Wanted: a holder that stands a three-phase mains choke on a circuit board and keeps its windings apart. It carries 400 V between phases, at 7.8 A.

Heights are from the board, radii from the choke's axis.

- The core is a lying ring, 36 outside, 23 inside, 15 high, before an epoxy coat of 0.15. Firing scatters its sizes by 2%. It will be glued down.
- Three windings of 1.7 wire each cover 100° of the ring, centred at 0°, 120° and 240°. They stand 1.9 off the core all round.
- Their six ends go straight down into the board at radius 21, 38° to either side of each centre, and are soldered there.
- An insulating sheet hangs 28.7 above the board.

Core and copper weigh about 75 g (9 cm³ at 4.8 and 3.4 cm³ at 8.9 g/cm³), so a 15 g shock pulls with 11 N. The housing is sealed and warm inside. One per unit, 10,000 units a year.

The three gaps between the windings, at 60°, 180° and 300°, are the only places where no wire covers the core, so seats and barriers both go there.

The seats hold the core 4.2 above the board. With a plate 2 thick, that leaves 2.2 for the 1.9 of winding underneath. The barriers, 2 thick at the foot, rise to 22. On a bare core of nominal height the windings' tops lie at 4.2 + 15 + 1.9 = 21.1, but the coat adds 0.15 and scatter 0.3, which makes 21.55. Barriers of 21.2 would clear the bare core's windings, yet could end 0.35 too low on a real one. At 22 they stand at least 0.45 above the windings, and 6.7 below the sheet. Inside the ring they join in a three-armed star.

Between inner and outer barriers the core has 0.8 of play on each side. Scatter takes 0.36 of it at the outside and the coat 0.15; the rest is for glue.

The plate is 47 across, with six holes of 2 at radius 21 that lead the 1.7 wires to the board. It is injection moulded in PBT-GF30 V0, which stands the heat of soldering close by. All barriers point one way, so the mould needs no slides. But the star's arms also draw back by 0.17 at their inner ends as they narrow upward. If they started on the axis, they would leave a three-cornered pit there, 20 deep and 0.6 wide at its mouth. The mould would need a steel needle for it, which soon breaks, so each arm starts 0.5 beyond the axis, which fills the pit.

The model, in build123d:

```python
"""Choke carrier. Three barriers part the phases; the core is glued onto the seats between them, and the wires' ends pass through the plate."""

import math
from build123d import *

DRAFT = 0.5
CHOKE_CORE, CHOKE_PIN_R, CHOKE_HOLE = (36, 23, 15), 21, 2
CARRIER, CARRIER_T, CORE_SEAT = 47, 2, 4.2
CORE_PLAY = 0.8  # on each side, for the core's coat and 2% of scatter in firing
BARRIER_RISE = 2.8  # above a bare core's top, for 1.9 of winding, the coat and the scatter
UP = (Align.CENTER, Align.CENTER, Align.MIN)


def level(z):
    return Plane.XY.offset(z)


def rounded(points, grow=0.0):
    """A face through corners (x, y, radius), listed anticlockwise, and grown all round."""
    bends = []
    for before, (x, y, radius), after in zip(points[-1:] + points[:-1], points, points[1:] + points[:1]):
        come, go = Vector(x - before[0], y - before[1]).normalized(), Vector(after[0] - x, after[1] - y).normalized()
        corner = Vector(x, y) + Vector(come.Y + go.Y, -come.X - go.X) * (grow / (1 + come.dot(go)))
        turn = math.atan2(come.cross(go).Z, come.dot(go))
        radius = radius and radius + (grow if turn > 0 else -grow)
        reach, inset = radius * math.tan(abs(turn) / 2), radius / math.cos(turn / 2) - radius
        bends.append((corner - come * reach, corner + (go - come).normalized() * inset, corner + go * reach))
    edges = []
    for bend, following in zip(bends, bends[1:] + bends[:1]):
        if bend[0] != bend[2]:
            edges.append(Edge.make_three_point_arc(*bend))
        edges.append(Edge.make_line(bend[2], following[0]))
    return Face(Wire(edges))


def drafted(points, start, end, draft, grow=0.0, blend=0.0):
    """The outline raised from one level to another, narrowing by the draft on its way; a blend rounds its far end."""
    narrowing = abs(end - start) * math.tan(math.radians(draft))
    body = Solid.make_loft([level(start) * rounded(points, grow).wire(), level(end) * rounded(points, grow - narrowing).wire()], ruled=True)
    return body.fillet(blend, body.edges().group_by(Axis.Z)[-(end > start)]) if blend else body


def oblong(xs, ys, radius=0.0):
    """The corners of a rectangle between two x and two y."""
    (x0, x1), (y0, y1) = sorted(xs), sorted(ys)
    return [(x0, y0, radius), (x1, y0, radius), (x1, y1, radius), (x0, y1, radius)]


def about(middle, size):
    return middle - size / 2, middle + size / 2


CHOKE_PINS = [Rot(0, 0, 120 * phase + side * 38) * Pos(CHOKE_PIN_R, 0) for phase in range(3) for side in (-1, 1)]

outside, inside, height = CHOKE_CORE
with BuildPart() as carrier:
    Cylinder(CARRIER / 2, CARRIER_T, align=UP)
    # The star's arms start beyond the axis, since their draft draws them back
    ribs = [((-0.5, inside / 2 - CORE_PLAY), height + BARRIER_RISE), ((outside / 2 + CORE_PLAY, CARRIER / 2 - 1), height + BARRIER_RISE), ((1, CARRIER / 2 - 2), 0)]
    with PolarLocations(0, 3, 60):
        add([drafted(oblong(span, about(0, CARRIER_T), 0.5), CARRIER_T, CORE_SEAT + top, DRAFT) for span, top in ribs])
    with Locations(*CHOKE_PINS):
        Hole(CHOKE_HOLE / 2)

result = carrier.part
```
